In the back of a toy robot, one piece must close the battery's box and hold down the loudspeaker behind it; heights are from the floor, y runs rearward from the body's axis. The box's open rim lies at 48 mm, 56.5 mm wide outside and from y 28.7 to 40.4, with a pouch cell 51.5 mm wide and 6 mm thick standing in it up to 59.5 mm and its leads leaving at the front, 23.5 mm to the right; the speaker, 28 mm across and 5 mm deep, faces rearward with its centre at 48 mm and its front at y 45.7, its lower half already seated, and behind it is the outer shell's grille, its inner face at y 51.4. Screws go down at 19.2 mm each side, y 44, ribs of the outer shell stand 61.8 mm up, the parts held weigh 27 g together, and 50,000 are needed a year.

Both jobs meet at the same level, 48 mm, so one ABS moulding does them with two screws.

The front half is a lid with 1.6 mm walls that stands on the box's rim. Its roof is 61.6 mm up outside and 60 mm inside, which leaves 0.5 mm over the cell, so the pouch is enclosed but not squeezed. The shell's ribs stop 0.2 mm above the roof and hold it down in a fall. A notch 5.4 mm wide and 3.2 mm high lets the leads out.

The rear half is a half-round seat with a groove for the speaker's rim, 0.1 mm over its radius. Beyond the rim it flares toward the outer shell, which leads the sound out instead of into the body. The groove is 1.18 mm wide and the rim 1.1 mm thick, so in a plain groove the speaker could shift by 0.08 mm and buzz. Three upright crush ribs 0.2 mm high on the groove's forward wall therefore pinch the rim by 0.12 mm against the rear wall, and their grip also keeps it from moving within the play over its radius. Their lower ends slope, so that they slide over the rim as the clamp comes down. Flanges 1.6 mm thick join the two halves and take the screws. The mould parts at these flanges, and one core forms lid and seat from below.

The model, in CadQuery:

```python
"""Speaker clamp; x runs to the robot's left."""

import math
import cadquery as cq

WALL = 2.2  # shells
WEB = 1.6  # inner pieces
DRAFT = 0.75  # degrees
SLOPE = math.tan(math.radians(DRAFT))
PLAY = 0.1  # a side, between pieces that locate each other
FILM = 0.04  # between curved faces that lie on each other
CLEAR = 2.5
BOSS = 5
HEIGHT = 110
RADIUS = 54
SEAM = 37
DOME = [(0, HEIGHT), (20, HEIGHT), (45, 98), (RADIUS, 73), (RADIUS, SEAM)]
SPEAKER_Y, SPEAKER_Z, CLAMP_SCREW = 45.7, 48, (19.2, 44)  # behind the cell
CRADLE_Y = 30.6
CRADLE_Z = 25.4
SWELL = 0.9
LID_TOP = 61.6
LEAD_NOTCH = (5.4, 3.2)
PAD = (40, 18, 1)
SPEAKER_D = 28
SPEAKER_RIM_H = 0.6
SPEAKER_SHEET = 0.5
RIM_RIB_X, RIM_RIB_W, RIM_RIB_H = 11, 0.6, 0.2  # crush ribs that pinch the speaker's rim: one in the middle, one this far to each side
CELL_T = 6
CELL_L = 51.5
CELL_BOARD = 4.5


def slab(x, y, z):
    """A box with these limits at its top, that widens by the draft downward."""
    width, depth, height = x[1] - x[0], y[1] - y[0], z[1] - z[0]
    g = height * SLOPE
    return (
        cq.Workplane("XY", origin=(sum(x) / 2, sum(y) / 2, z[0]))
        .rect(width + 2 * g, depth + 2 * g)
        .workplane(offset=height)
        .rect(width, depth)
        .loft(ruled=True)
    )


def about(middle, width):
    return middle - width / 2, middle + width / 2


def dome(depth):
    """The robot's egg-shaped body above its seam, this deep inside its outline."""
    curve = cq.Edge.makeBezier([cq.Vector(r, z) for r, z in DOME])
    spots = [(curve.positionAt(k / 24), curve.tangentAt(k / 24)) for k in range(25)]
    points = [(p.x + t.y * depth, p.y - t.x * depth) for p, t in spots]
    tangents = [(t.x, t.y) for t in (spots[0][1], spots[-1][1])]
    return (
        cq.Workplane("XZ")
        .spline(points, tangents=tangents, scale=False)
        .lineTo(0, points[-1][1])
        .close()
        .revolve(360, (0, 0, 0), (0, 1, 0))
    )


HORN_BACK = SPEAKER_Y - SPEAKER_RIM_H - SPEAKER_SHEET - 1.4
HORN_R = SPEAKER_D / 2 + PLAY + WEB
CRADLE_X, CRADLE_BACK = CELL_L / 2 + 0.6, CRADLE_Y + PAD[2] + CELL_T + SWELL  # inside the cell's box, on its floor
CRADLE_WALL = WEB + (SPEAKER_Z - CRADLE_Z) * SLOPE
BOX_X, BOX_Y = CRADLE_X + CRADLE_WALL, (CRADLE_Y - CRADLE_WALL, CRADLE_BACK + CRADLE_WALL)  # outside, where tray and lid meet
CELL_LEADS_X = (CELL_BOARD - CELL_L) / 2


def horn():
    """The upper half of the speaker's seat, which flares toward the grille."""
    r, lip = SPEAKER_D / 2 + PLAY, SPEAKER_D / 2 - 1.4
    front, rear = SPEAKER_Y + FILM, SPEAKER_Y - SPEAKER_RIM_H - SPEAKER_SHEET - FILM
    half = (
        cq.Workplane("XY", origin=(0, 0, SPEAKER_Z))
        .polyline([
            (lip + 2, RADIUS), (lip, front + 0.05), (r, front), (r, rear), (lip, rear - 0.05), (lip, HORN_BACK),
            (HORN_R, HORN_BACK + 0.1), (HORN_R, front + WEB), (lip + 2 + WEB, RADIUS),
        ])
        .close()
        .revolve(180, (0, 0, 0), (0, -1, 0))
    )
    return half.intersect(dome(WALL + 0.4))


def clamp_flanges(z):
    """Join the speaker's seat, the cell's box and the two screws."""
    x, y = CLAMP_SCREW
    plane = cq.Workplane("XY", origin=(0, 0, z))
    flange = (
        plane
        .polyline([
            (HORN_R - 1, BOX_Y[1] - 0.6), (x + BOSS, BOX_Y[1] - 0.6), (x + 2, y + 1.5),
            (x, y + BOSS / 2), (HORN_R - 1, y + BOSS / 2),
        ])
        .close()
        .extrude(WEB)
    )
    boss = cq.Workplane("XY", origin=(x, y, z)).circle(BOSS / 2 + PLAY).extrude(WEB)
    return flange.union(boss).mirror("YZ", union=True)


def rim_ribs():
    """Upright crush ribs on the forward wall of the upper seat's groove; their lower ends slope to lead the rim in."""
    r, lip = SPEAKER_D / 2 + PLAY, SPEAKER_D / 2 - 1.4
    wall = SPEAKER_Y - SPEAKER_RIM_H - SPEAKER_SHEET - FILM
    foot, head = RIM_RIB_W / 2, RIM_RIB_W / 2 + HORN_R * SLOPE
    ribs = cq.Workplane("XZ", origin=(0, wall + 1, SPEAKER_Z))
    for x in (-RIM_RIB_X, 0, RIM_RIB_X):
        ribs = ribs.polyline([(x - foot, 0), (x + foot, 0), (x + head, HORN_R), (x - head, HORN_R)]).close()
    ring = (
        cq.Workplane("XY", origin=(0, 0, SPEAKER_Z))
        .polyline([
            (lip + 0.2, wall - PLAY), (r + WEB / 2, wall - PLAY),
            (r + WEB / 2, wall + RIM_RIB_H), (lip + 0.8, wall + RIM_RIB_H),
        ])
        .close()
        .revolve(180, (0, 0, 0), (0, -1, 0))
    )
    return ribs.extrude(2).intersect(ring)


def make_speaker_clamp():
    """The upper half of the speaker's seat, and the lid of the cell's box."""
    lean = (LID_TOP - SPEAKER_Z) * SLOPE
    inset = lean + WEB
    x, y = CLAMP_SCREW
    lid = slab(about(0, 2 * (BOX_X - lean)), (BOX_Y[0] + lean, BOX_Y[1] - lean), (SPEAKER_Z, LID_TOP))
    hollow = slab(about(0, 2 * (BOX_X - inset)), (BOX_Y[0] + inset, BOX_Y[1] - inset), (SPEAKER_Z, LID_TOP - WEB))
    notch = slab(about(CELL_LEADS_X, LEAD_NOTCH[0]), about(BOX_Y[0], 2 * WALL), (SPEAKER_Z, SPEAKER_Z + LEAD_NOTCH[1]))
    screws = (
        cq.Workplane("XY", origin=(0, 0, SPEAKER_Z))
        .pushPoints([(x, y), (-x, y)])
        .circle(CLEAR / 2)
        .extrude(WEB)
    )
    return (
        lid.edges(">Z").fillet(WEB)
        .union(horn())
        .union(rim_ribs())
        .union(clamp_flanges(SPEAKER_Z))
        .cut(hollow)
        .cut(notch)
        .cut(screws)
    )


result = make_speaker_clamp()
```
